This is the free edge of a hinged mesh door, 1,400 mm high, used outdoors. Heights are from the stile's lower end.
- Corner cubes of 20 mm lie flush at both ends, 1,360 mm apart. Their 36 mm ribbed legs grip a square bore of 16.7 to 17.3 mm.
- A mid rail's plug meets the inner side at 980 mm, 10.5 mm behind the front, on an M4 rivet nut with a 5.9 mm body.
- A barrel bolt's case sits on the front, with 3 mm rivets at 972.2 and 987.8 mm on the centre line.
- A mesh strip on the rear takes twelve 3.2 mm rivets from 53 mm at 114 mm pitch, 5 mm from the inner side.
- Target load: 200 N anywhere along it, either way. Inward, stops hold it at 31 and 1,331 mm; outward, only the bolt does, at 980 mm. The door's other members share the load.
- 500 a year.

Stock 20 x 20 x 1.5 mm tube in 6063-T6 suits the cubes and their legs. It is sawn to 1,360 mm, drilled in a jig and anodised.

Inward, it spans 1,300 mm between the stops: 200 × 1,300 / 4 = 65 N m, about 105 MPa at the nearest rivet hole, against a yield near 170 MPa.

Outward at the foot, the bolt alone doesn't meet the target. Alone, the stile would hang 980 mm below the bolt and see over 300 MPa. With the rest of the door sharing the load, I estimate 110 to 170 MPa, so it may stay bent. A thicker wall would no longer fit the legs, so the door needs a second hold near its foot before any are made. Another barrel bolt won't do there: its case also needs a rivet in a rail, and there's no rail at that height. A steel turn button will, so I'm asking the designer of the frame's post for one at 80 mm: 35 mm long, 20 mm wide and 4 mm thick, on an M4 screw 10 mm from one end, with a rivet nut in a 6 mm hole on the centre line of the post's front. It turns over the stile's front, which is plain there, so the stile needs no more holes. Until the post has it, the foot still misses the target. The button takes at most 200 × 980 / 900 = 218 N, up to 25 mm from its screw: 5.5 N m, about 130 MPa in the steel. The worst place for the stile is then the head, 380 mm above the bolt: 200 × 380 = 76 N m, about 130 MPa at the bolt's rivet holes even for the stile alone, which is under yield.

Holes pierce one wall each: 3.3 mm for the strip, 3.1 mm for the bolt's case and 6 mm for the rivet nut. The end rivets are 53 mm in, clear of the legs.

The part in FreeCAD (millimetres):

```python
"""Latch stile."""

from math import ceil
import FreeCAD as App
import Part
from FreeCAD import Vector

HEIGHT = 2048
TUBE = 20  # stock square tube, and the depth of every member
WALL, EDGE_R = 1.5, 0.5
HALF = TUBE / 2
HEADER_Z, MID_Z = 1438, HEIGHT / 2
DOOR_GAP = 4
DOOR_FOOT, DOOR_TOP = TUBE + DOOR_GAP, HEADER_Z - HALF - DOOR_GAP
DOOR_H = DOOR_TOP - DOOR_FOOT
CASE_HOLE_Y = 7.8
PLUG_PLAY = 1
RIVET_NUT_HOLE = 6
PITCH = 19
DOOR_MESH_Z = [DOOR_FOOT + 6.5 + PITCH * i for i in range(74)]
STRIP_ROW = 5
RIVET_CELLS = 6
STRIP_CLEAR = 3
MESH_RIVET_HOLE = 3.3
BOLT_RIVET_HOLE = 3.1  # set with a long 6 mm nosepiece
STILE_FOOT, STILE_L = DOOR_FOOT + TUBE, DOOR_H - 2 * TUBE


def strip_holes(wires, clear):
    """From the strip's middle: whole cells apart, spread as evenly as that allows."""
    cells = len(wires) - 2 - 2 * clear
    gaps = ceil(cells / RIVET_CELLS)
    return [(round(i * cells / gaps) - cells / 2) * PITCH for i in range(gaps + 1)]


# heights from the stile's own foot
strip_middle = (DOOR_MESH_Z[0] + DOOR_MESH_Z[-1]) / 2 - STILE_FOOT
rail_z = MID_Z - STILE_FOOT

tube = Part.makeBox(TUBE, TUBE, STILE_L, Vector(-HALF, -HALF, 0))
tube = tube.makeFillet(EDGE_R, [e for e in tube.Edges if e.BoundBox.ZLength > TUBE])
bore = TUBE - 2 * WALL
tube = tube.cut(Part.makeBox(bore, bore, STILE_L, Vector(-bore / 2, -bore / 2, 0)))

# mesh strip rivets, in the rear wall
mesh_holes = [
    Part.makeCylinder(
        MESH_RIVET_HOLE / 2, WALL, Vector(STRIP_ROW - HALF, HALF, strip_middle + z), Vector(0, -1, 0)
    )
    for z in strip_holes(DOOR_MESH_Z, STRIP_CLEAR)
]

# bolt case rivets, in the front wall
case_holes = [
    Part.makeCylinder(BOLT_RIVET_HOLE / 2, WALL, Vector(0, -HALF, z), Vector(0, 1, 0))
    for z in (rail_z - CASE_HOLE_Y, rail_z + CASE_HOLE_Y)
]

# rivet nut for the mid rail's plug, in the wall towards the hinges
plug_hole = Part.makeCylinder(
    RIVET_NUT_HOLE / 2, WALL, Vector(-HALF, PLUG_PLAY / 2, rail_z), Vector(1, 0, 0)
)

result = tube.cut(mesh_holes + case_holes + [plug_hole])
Part.show(result)
```
